- Carries force from an air cylinder's piston to a bracket on a sander.
- Datum: the cylinder's front face, rod in; outwards is negative. The rod moves 5 mm out, and can go 1 mm further in when the rubber stop is crushed.
- Guide bush, 20 mm bore, from 3.2 to 11.2. Wiper lip at -2.8; it must always run on a full, smooth round.
- Piston: 20 mm pilot with its floor at 20.5, then an M10 x 1 thread to 34.5.
- Bracket: male M10 x 1.5, 15 mm of thread plus a 6 mm lock nut. The tip may reach -47.
- A 17 mm spanner must hold the rod while that nut is tightened.
- 1,963 N push, 1,649 N pull, and 4.5 kg hanging at the tip, whose sudden stops load the rod with about 5.8 kN.
- Sanding dust. 3,000 needed yearly.

C45 is turned and threaded at both ends, then ground to 19.92 mm and hard chromed by 0.02 mm, which gives a hard 20 f8 surface for bush and wiper.

The spanner flats must never reach the wiper. I put the outer shoulder at -9 and make the flats 3 mm long, with 45 degree ramps that end at -4.5. That is 1.7 mm from the lip, and 0.7 mm with the stop crushed. The ramps and a 30 degree lead at the shoulder also ease the seal over the end in assembly.

The outer stud is 28 mm long. Relief and chamfer take 4.9 mm, so 23.1 mm of thread remains for bracket and nut. Its 7.7 mm relief is the weakest section: 5,800 / 46.6 = 124 MPa in a sudden stop, plus 28 MPa in bending from the hanging load, well below this steel's yield.

The model, in build123d:

```python
"""Rod. Piston rod; the outer shoulder is at z = 0 and the outer end points to -Z."""

from math import radians, tan
from build123d import *

STROKE = 5
EDGE = 0.3  # broken edges of the turned pieces
LENGTH = 43
SEAT_DEPTH = 8.2  # a cover's rim stops here while its circlip is fitted
CLIP_GROOVE_WIDTH = 2.2
LIP = 2  # body face to circlip groove
FRONT_SPIGOT, REAR_SPIGOT = 4.5, 3.5  # their lengths
RECESS_DEPTH = 1
BUMPER_THICKNESS = 2
ROD_D = 19.92  # 20 f8 once it carries 0.02 of chrome
ROD_PROUD = 9  # body face to shoulder, retracted
ROD_LEAD, ROD_LEAD_ANGLE = 1.5, 30
FLATS = 17  # 17 mm spanner
FLAT_LENGTH = 3
FLAT_RAMP_ANGLE = 45  # from each flat up to the running face
STUD_D = 10
STUD_LENGTH, STUD_CHAMFER = 28, 1.1
STUD_RELIEF_D, STUD_RELIEF = 7.7, 3.8  # diameter and width to DIN 76 B
TAIL_D = 10
TAIL_RELIEF_D, TAIL_RELIEF = 8.4, 2.5  # DIN 76 B
TAIL_CHAMFER = 0.7
RELIEF_ANGLE = 30
RELIEF_RADIUS = 0.6
PILOT_DEPTH = 2
HUB_LENGTH = 4
CLIP_THICKNESS = 2  # GB 893.1, size 52, which goes in round a shaft of up to 38
COVER_DEPTH = LIP + CLIP_THICKNESS
CLIP_GROOVE_END = LIP + CLIP_GROOVE_WIDTH
RIM = SEAT_DEPTH - CLIP_GROOVE_END
FRONT_FLOOR, REAR_FLOOR = (RIM + spigot - RECESS_DEPTH for spigot in (FRONT_SPIGOT, REAR_SPIGOT))
FRONT_STOP = COVER_DEPTH + FRONT_FLOOR + BUMPER_THICKNESS
REAR_STOP = LENGTH - COVER_DEPTH - REAR_FLOOR - BUMPER_THICKNESS
PISTON_FRONT = FRONT_STOP + STROKE
PISTON_LENGTH = REAR_STOP - PISTON_FRONT
ROD_LENGTH = ROD_PROUD + PISTON_FRONT + PILOT_DEPTH
TAIL_LENGTH = PISTON_LENGTH + HUB_LENGTH - PILOT_DEPTH


def rim(part, diameter, z):
    """The circular edges of that diameter at that height."""
    circles = part.edges().filter_by(GeomType.CIRCLE)
    return [e for e in circles if abs(2 * e.radius - diameter) < 1e-3 and abs(e.arc_center.Z - z) < 1e-3]


def threaded_end(diameter, length, relief_d, relief, tip):
    """(radius, distance from the shoulder) along a threaded end, from its relief to its tip."""
    ramp = (diameter - relief_d) / 2 / tan(radians(RELIEF_ANGLE))
    return [(relief_d / 2, 0), (relief_d / 2, relief - ramp), (diameter / 2, relief),
            (diameter / 2, length - tip), (diameter / 2 - tip, length)]


stud = [(r, -s) for r, s in reversed(threaded_end(STUD_D, STUD_LENGTH, STUD_RELIEF_D, STUD_RELIEF, STUD_CHAMFER))]
tail = [(r, ROD_LENGTH + s) for r, s in threaded_end(TAIL_D, TAIL_LENGTH, TAIL_RELIEF_D, TAIL_RELIEF, TAIL_CHAMFER)]
lead = ROD_LEAD * tan(radians(ROD_LEAD_ANGLE))
ramp_end = FLAT_LENGTH + (ROD_D - FLATS / 2) / tan(radians(FLAT_RAMP_ANGLE))
with BuildPart() as rod:
    with BuildSketch(Plane.XZ):
        Polygon((0, -STUD_LENGTH), *stud, (ROD_D / 2 - lead, 0), (ROD_D / 2, ROD_LEAD), (ROD_D / 2, ROD_LENGTH),
                *tail, (0, ROD_LENGTH + TAIL_LENGTH), align=None)
    revolve(axis=Axis.Z)
    fillet(rim(rod, STUD_RELIEF_D, 0) + rim(rod, TAIL_RELIEF_D, ROD_LENGTH), RELIEF_RADIUS)
    chamfer(rim(rod, ROD_D, ROD_LENGTH), EDGE)
    # Spanner flats, each with its ramp
    with BuildSketch(Plane.YZ):
        Polygon((FLATS / 2, 0), (ROD_D, 0), (ROD_D, ramp_end), (FLATS / 2, FLAT_LENGTH), align=None)
        mirror(about=Plane.YZ)
    extrude(amount=ROD_D, both=True, mode=Mode.SUBTRACT)

result = rod.part
```
